This housing is the fixed top of a drone's camera head. It hangs from a plate, holds the pan motor and shelters the control board. Take the pan axis and the motor's mounting face as datum, z up.

- Motor, below: 32 mm across, three M2 threads on a 22 mm circle, leads rising through a 6 mm hollow shaft.
- Plate, above: underside at z = 21.5 mm, 3.4 mm holes at (±22.5, ±22.5). Nuts on the plate begin 34.8 mm to each side.
- Board: 40 × 32 × 1.5 mm, holes at (±16, 0), 3.5 mm cables from left and right, and a 2.4 mm cable beside the one at -x.

The motor must not turn past 155° either way, or its leads wind up. A 6 mm post turns with the camera, 22.5 mm from the axis, behind it at rest; its top is 1 mm under the motor's mounting face. The motor gives 0.1 N m. The head weighs about 0.4 kg. Damp, dusty air. 200 a year.

Board posts, cable openings, screw corners and a stop all fit into one open-topped box, so I mould it in ASA with a simple two-part tool.

It is 54 mm square at the mouth and 21.5 mm high, with sides drafted by 2.5° and a 3 mm floor for the motor. The floor has a 6 mm hole for the leads and three 2.4 mm screw holes. Four solid corners take heat-set M3 inserts under the plate's holes. Two posts hold the board at z = 7.5 mm, and an 11 mm wide opening in each side wall lets the cables in above it.

The stop is a curved rib under the front, 2 mm wide and 4 mm deep, on the post's 22.5 mm radius. The post overlaps it by 3 mm. The rib spans about 30° between its end centres, so the post meets it after 155° from either side. The motor pushes with 0.1 / 0.0225 = 4.4 N.

CAD program (CadQuery, mm):

```python
"""Gimbal housing."""

import math
import cadquery as cq

CLEAR = {2: 2.4, 2.5: 2.9, 3: 3.4, 4: 4.5, 5: 5.5}
INSERT_HOLE = 4
PAN_TRAVEL = 150
GM_STATOR_PCD = 22
GM_BORE = 6
STOP_OVERRUN = 5
PAN_STOP_R = 22.5
PAN_POST_D = 6
PAN_RIB_W = 2
PAN_RIB_H = 4
HOUSING_W = 54
HOUSING_H = 21.5
HOUSING_WALL = 3
HOUSING_SQUARE = 45
HOUSING_DRAFT = 2.5
FLIP = cq.Plane((0, 0, 0), (1, 0, 0), (0, 0, -1))
TOP = cq.Plane((0, 0, HOUSING_H), (1, 0, 0), (0, 0, -1))


def four(x, y, about=(0, 0)):
    return [(about[0] + i * x, about[1] + j * y) for i in (1, -1) for j in (1, -1)]


def pair(x, y):
    return [(x, y), (-x, y)]


def circle_of(radius, count, start=0):
    return [(radius * math.cos(a := math.radians(start + 360 * k / count)), radius * math.sin(a)) for k in range(count)]


def rounds(points, d, low, high, plane="XY"):
    """Cylinders at points of a plane, from low to high along its normal."""
    return cq.Workplane(plane).workplane(offset=low).pushPoints(points).circle(d / 2).extrude(high - low)


GM_STATOR_HOLES = circle_of(GM_STATOR_PCD / 2, 3, -90)


def stop_arc(plane, radius, width, start, sweep):
    """The outline of a stop: a round-ended arc about its motor's axis."""

    def at(r, angle, along=0):
        a = math.radians(angle)
        return (r * math.cos(a) - along * math.sin(a), r * math.sin(a) + along * math.cos(a))

    inner, outer = radius - width / 2, radius + width / 2
    middle, end = start + sweep / 2, start + sweep
    return (
        cq.Workplane(plane)
        .moveTo(*at(outer, start))
        .threePointArc(at(outer, middle), at(outer, end))
        .threePointArc(at(radius, end, width / 2), at(inner, end))
        .threePointArc(at(inner, middle), at(inner, start))
        .threePointArc(at(radius, start, -width / 2), at(outer, start))
        .close()
    )


GIMBAL_BOARD_Z, GIMBAL_BOARD_SCREWS = 7.5, pair(16, 0)


def housing_skin():
    """A drafted box, with the pan stop's rib under its front."""
    reach = PAN_TRAVEL + STOP_OVERRUN + math.degrees((PAN_POST_D + PAN_RIB_W) / 2 / PAN_STOP_R)
    rib = stop_arc(FLIP, PAN_STOP_R, PAN_RIB_W, reach - 90, 360 - 2 * reach).extrude(PAN_RIB_H, taper=HOUSING_DRAFT)
    outline = cq.Sketch().rect(HOUSING_W, HOUSING_W).vertices().fillet(4.5).reset()
    return cq.Workplane(TOP).placeSketch(outline).extrude(HOUSING_H, taper=HOUSING_DRAFT).union(rib)


def housing_room():
    """The room for the board, with the cable ways and the holes for inserts, screws and leads."""
    corners = four(HOUSING_SQUARE / 2, HOUSING_SQUARE / 2)
    mouth = (
        cq.Sketch()
        .rect(HOUSING_W - 4, HOUSING_W - 4)
        .push(four(HOUSING_W / 2, HOUSING_W / 2))
        .rect(16.5, 16.5, mode="s")
        .reset()
        .vertices(cq.selectors.BoxSelector((-20, -20, -1), (20, 20, 1)))
        .fillet(3)
        .reset()
        .vertices("<X or >X or <Y or >Y")
        .fillet(2.2)
        .reset()
    )
    room = (
        cq.Workplane(TOP)
        .placeSketch(mouth)
        .extrude(HOUSING_H - HOUSING_WALL, taper=HOUSING_DRAFT)
        .faces("<Z")
        .edges()
        .fillet(1.1)
    )
    posts = (
        cq.Workplane("XY", origin=(0, 0, HOUSING_WALL))
        .pushPoints(GIMBAL_BOARD_SCREWS)
        .circle(2.4)
        .extrude(GIMBAL_BOARD_Z - HOUSING_WALL, taper=1)
    )
    cable_way = (
        cq.Workplane(TOP)
        .rect(HOUSING_W + 4, 11)
        .extrude(HOUSING_H - GIMBAL_BOARD_Z - 2, taper=HOUSING_DRAFT)
    )
    cone = cq.Solid.makeCone(INSERT_HOLE / 2 - 0.2, INSERT_HOLE / 2, HOUSING_H - HOUSING_WALL)
    cones = (
        cq.Workplane("XY", origin=(0, 0, HOUSING_WALL))
        .pushPoints(corners)
        .eachpoint(lambda loc: cone.moved(loc))
    )
    return (
        room.cut(posts)
        .union(cable_way)
        .union(rounds(GIMBAL_BOARD_SCREWS, 1.7, 2, GIMBAL_BOARD_Z))
        .union(cones)
        .union(rounds([(0, 0)], GM_BORE, 0, HOUSING_WALL))
        .union(rounds(GM_STATOR_HOLES, CLEAR[2], -HOUSING_WALL, 0, FLIP))
    )


result = housing_skin().cut(housing_room())
```
